Five cables run as one loom through a welding machine and are held at two places by a bought pipe clamp in two halves, with a bore of 50 mm and a width of 30 mm. Design the filler that sits in this bore and grips the cables.

The cables measure 19, 19, 14, 9 and 6 mm across. The two thick ones carry weld current and get warm. Between the clamps the loom is twisted half a turn each way, so no cable may slip or chafe against its neighbour. Plugs and lugs are already fitted when the loom is laid in, and they are larger than the cables. The order of the cables in the bore is free, but must be the same at both clamps. 120 a year.

Cables with their plugs on can't be threaded through holes, so each hole needs a way in from the side. I use a rubber disc with five holes of the cables' own diameters, and a 0.6 mm slit from each hole out to the rim. The disc opens at the slit, the cable is laid in, and the clamp shuts it.

The disc is 52 mm across in a 50 mm bore. Closing the clamp squeezes it by 2 mm, and that squeeze grips the cables. It is 20 mm thick, which leaves 5 mm free at each side of the clamp for the rubber to bulge into.

The two 19 mm cables lie side by side in one half and the three thin ones in the other. At least 2 mm of rubber stays between any two. EPDM stands the warmth of the weld cables. The profile is flat, so it is water-jet cut from sheet, and 120 a year need no mould. A laser would char rubber 20 mm thick and taper the holes; a jet of plain water cuts it cleanly and is finer than the 0.6 mm slit.

CAD program (FreeCAD, mm):

```python
"""Clamp insert. A rubber disc that a clamp squeezes onto the loom; each cable is laid in through its slit."""

import math
import FreeCAD as App
import Part
from FreeCAD import Vector

INSERT_D, INSERT_THICK, INSERT_SLIT = 52, 20, 0.6
LOOM = {"power": (0, -9, 14), "encoder": (-13.5, -9.5, 9), "earth": (13, -8, 6), "right return": (10.5, 6.5, 19), "left return": (-10.5, 6.5, 19)}  # place and diameter

Z = Vector(0, 0, 1)

disc = Part.makeCylinder(INSERT_D / 2, INSERT_THICK, Vector(0, 0, -INSERT_THICK / 2))
disc.rotate(Vector(0, 0, 0), Z, -90)  # the cylinder's seam falls in the power cable's slit

for x, y, diameter in LOOM.values():
    place = App.Placement(Vector(x, y, 0), App.Rotation(Z, math.degrees(math.atan2(y, x))))
    hole = Part.makeCylinder(diameter / 2, INSERT_THICK + 2, Vector(0, 0, -INSERT_THICK / 2 - 1))
    slit = Part.makeBox(INSERT_D, INSERT_SLIT, INSERT_THICK + 2, Vector(0, -INSERT_SLIT / 2, -INSERT_THICK / 2 - 1))
    disc = disc.cut(hole.fuse(slit).transformed(place.toMatrix()))

result = disc
Part.show(result)
```
